- Backs the front of a lid opening in a UAV's thin body, joins the body's edge and gives the lid a seat and screw threads.
- Measured from the nose (x) and the body's joint line (z), the opening's edge runs level at z = 110 mm, round the nose and back along both sides.
- Outside half width at the edge: 19 mm at x = 100, 91 at 220, 113 at 380. Body and lid are both 1.6 mm thick.
- A second ledge carries on from x = 431.
- One M3 lid screw a side at x = 250, z = 119.
- About 7 N of pull per screw; opened at every battery or camera change.
- 60 a year.

The ledge must follow a doubly curved skin from inside, round the nose in a U. Sintered PA12 gives that shape without a tool, and takes heat-set inserts that outlast threads in plastic.

It is a 2 mm strip, offset from the skin by 0.15 mm for adhesive. It laps 11 mm below the edge, where it is bonded to the body, and stands up to 18 mm above it as the lid's seat. The screws, 9 mm above the edge, fall in the middle of that seat.

Behind each screw stands a 9 mm boss with a 4 mm hole for the insert, square to the skin. The strip stops at x = 429, which leaves 2 mm to the next ledge.

The part in CadQuery (millimetres):

```python
"""Front ledge."""

import math
import cadquery as cq

GLUE = 0.15
INSERT_HOLE = {3: 4, 4: 5}
SIDES = (-1, 1)
POD_START, POD_END, POD_WALL, POD_DRAFT = 12, 1410, 1.6, 3
POD_ROWS = [  # x, half width, height, depth, fullness above, fullness below
    (0, 0, 0, 0, 0.1, 0.1),
    (25, 43, 48, 37, 0.1, 0.2),
    (100, 88, 113, 74, 0.1, 0.4),
    (220, 121, 173, 98, 0.15, 0.6),
    (380, 138, 195, 111, 0.25, 0.8),
    (600, 140, 180, 118, 0.45, 0.9),
    (800, 137, 164, 119, 0.65, 0.9),
    (1000, 131, 156, 111, 0.8, 0.9),
    (1200, 120, 152, 87, 0.85, 0.9),
    (1410, 102, 150, 46, 0.85, 0.9),
]
CANOPY_SILL = 110
CANOPY_SCREW_X, CANOPY_SCREW_Z = (250, 480, 720), 119
LEDGE_WALL, LEDGE_LAP, LEDGE_SEAT, LEDGE_SPLIT = 2, 11, 18, 430


def spline_at(xs, ys, x):
    """The natural cubic spline through xs and ys, at x."""
    n = len(xs) - 1
    h = [b - a for a, b in zip(xs, xs[1:])]
    up, rest, bend = [0] * n, [0] * n, [0] * (n + 1)
    for i in range(1, n):
        pivot = 2 * (h[i - 1] + h[i]) - h[i - 1] * up[i - 1]
        up[i] = h[i] / pivot
        rest[i] = (6 * ((ys[i + 1] - ys[i]) / h[i] - (ys[i] - ys[i - 1]) / h[i - 1]) - h[i - 1] * rest[i - 1]) / pivot
    for i in range(n - 1, 0, -1):
        bend[i] = rest[i] - up[i] * bend[i + 1]
    i = min(max(sum(v <= x for v in xs) - 1, 0), n - 1)
    a, b = (xs[i + 1] - x) / h[i], (x - xs[i]) / h[i]
    return a * ys[i] + b * ys[i + 1] + ((a**3 - a) * bend[i] + (b**3 - b) * bend[i + 1]) * h[i] ** 2 / 6


def row_at(rows, x, inset=0, sizes=3, warp=float):
    """A table's row at x; its first sizes are taken inset further in, square to the surface."""
    xs = [warp(r[0]) for r in rows]
    columns = [[r[k] for r in rows] for k in range(1, len(rows[0]))]
    row = [spline_at(xs, c, warp(x)) for c in columns]
    slopes = [(spline_at(xs, c, warp(x + 0.01)) - v) / 0.01 for c, v in zip(columns[:sizes], row)]
    return [v - inset * math.hypot(1, s) for v, s in zip(row, slopes)] + row[sizes:]


def steps(first, last, count):
    return [first + (last - first) * k / (count - 1) for k in range(count)]


def on_curve(poles, t):
    n = len(poles) - 1
    return [sum(math.comb(n, k) * t**k * (1 - t) ** (n - k) * p[i] for k, p in enumerate(poles)) for i in range(len(poles[0]))]


def crossing(poles, axis, value, first=0.0, last=1.0):
    """The point of a Bezier curve at which one coordinate has that value."""
    rising = on_curve(poles, last)[axis] > on_curve(poles, first)[axis]
    for _ in range(36):
        t = (first + last) / 2
        first, last = (t, last) if (on_curve(poles, t)[axis] < value) == rising else (first, t)
    return on_curve(poles, t)


def arch(half, high, fullness, shoulder, rise=0.9):
    """Poles (y, z) of a cross-section's upper half. Fullness 0.1 is an ellipse, 1 nearly a box."""
    side = [(half, 0), (shoulder, rise * high), (fullness * shoulder, (1.6 - rise / 2) * high)]
    return [(-y, z) for y, z in side] + side[::-1]


def pod_arch(x, inset=0):
    half, high, _, above, _ = row_at(POD_ROWS, x, inset, warp=math.sqrt)
    return arch(half, high, above, half - 0.9 * high * math.sin(math.radians(POD_DRAFT)))


POD_STATIONS = steps(0, POD_START, 5)[1:-1] + [root**2 for root in steps(math.sqrt(POD_START), math.sqrt(POD_END), 34)]


def pod_section(x, outer, inner):
    """Two arches that run side by side, joined at their ends."""
    first, second = [[cq.Vector(x, y, z) for y, z in pod_arch(x, inset)] for inset in (outer, inner)]
    return cq.Wire.assembleEdges(
        [
            cq.Edge.makeBezier(first),
            cq.Edge.makeLine(first[-1], second[-1]),
            cq.Edge.makeBezier(second),
            cq.Edge.makeLine(second[0], first[0]),
        ]
    )


def pod_shell(outer, inner):
    return cq.Workplane(obj=cq.Solid.makeLoft([pod_section(x, outer, inner) for x in POD_STATIONS]))


def on_pod(x, z, side=1):
    """A plane on the pod's skin, at a given z, with its normal pointing out."""

    def point(x, shift=0):
        v, w = crossing(pod_arch(x), 1, z + shift, 0.5, 1)
        return cq.Vector(x, side * v, w)

    along = point(x + 0.5) - point(x - 0.5)
    normal = along.cross(point(x, 0.5) - point(x, -0.5)).normalized()
    outward = normal if normal.dot(point(x) - cq.Vector(x, 0, 0)) > 0 else normal * -1
    return cq.Plane(origin=point(x), xDir=along, normal=outward)


INSERT_DEPTH = POD_WALL + GLUE + 0.1
screws = [on_pod(CANOPY_SCREW_X[0], CANOPY_SCREW_Z, side) for side in SIDES]

band = (
    cq.Workplane("XY", origin=(0, 0, CANOPY_SILL - LEDGE_LAP))
    .box(LEDGE_SPLIT - 1, 300, LEDGE_LAP + LEDGE_SEAT, centered=(False, True, False))
)

result = pod_shell(POD_WALL + GLUE, POD_WALL + GLUE + LEDGE_WALL).intersect(band)
for place in screws:
    result = result.union(cq.Workplane(place).workplane(offset=-INSERT_DEPTH - 6).circle(9 / 2).extrude(5))
for place in screws:
    result = result.cut(cq.Workplane(place).circle(INSERT_HOLE[3] / 2).extrude(-12))
```
